In our lift, each carriage is drawn up by the one above it through a vertical rod. The upper carriage slides along the rod until it meets a stop at the rod's top. That stop is your part.

Everything is measured from the rod's axis and its top end:
- The rod is 12 mm in diameter, with an M8 thread 18 mm deep in the top.
- What comes up from below is the flange of an acetal bush, 22 mm in outside diameter with a 13 mm bore.
- Another carriage's bracket passes 15 mm from the axis.

The worst rod lifts three loaded platforms, 775 N. It picks them up at 50 mm/s, many times a day, and the stop must not work loose. It has to come off when a carriage is taken out. 60 a year, dry and indoors.

Repeated pick-up is what loosens a short screw, so the stop is a long sleeve: 40 mm high, clamped onto the rod's end by an M8 × 55 screw. Forty millimetres of grip, five diameters, let the screw stretch and keep its preload. Fifteen millimetres are left in the rod's thread.

The outside is 22 mm, the same as the bush's flange, and 4 mm clear of the passing bracket. Inside its 0.5 mm edge chamfer it bears on the acetal from 13 to 21 mm in diameter. That is 775 / 214 = 3.6 MPa, low for acetal.

The bore is 8.5 mm, close round the screw, so the sleeve sits nearly central on the rod. But the fillet under an M8 cap screw's head may reach 9.2 mm in diameter: the head can ride on a sharp edge, which then crushes and costs preload. So the bore has a 0.5 mm chamfer at its top end, which opens it to 9.5 mm there. The lower end is only deburred, to keep its full seat on the rod, so the sleeve goes on with the chamfer up.

It is turned from C45 bar in two chuckings. Steel keeps the seat under the screw's head from settling.

CAD program (CadQuery, mm):

```python
"""Rod collar."""

import cadquery as cq

COLLAR = 22
COLLAR_HEIGHT = 40
COLLAR_BORE = 8.5
HEAD_CHAMFER = 0.5  # at the bore's top end, clear of the fillet under the screw's head


def ring_shape(d, length):
    return [(d / 2 - 0.5, 0), (d / 2, 0.5), (d / 2, length - 0.5), (d / 2 - 0.5, length)]


# (radius, z) points of the turned piece
half_section = [
    (COLLAR_BORE / 2, 0),
    *ring_shape(COLLAR, COLLAR_HEIGHT),
    (COLLAR_BORE / 2 + HEAD_CHAMFER, COLLAR_HEIGHT),
    (COLLAR_BORE / 2, COLLAR_HEIGHT - HEAD_CHAMFER),
]

result = (
    cq.Workplane("XZ")
    .polyline(half_section)
    .close()
    .revolve(360, (0, 0, 0), (0, 1, 0))
)
```
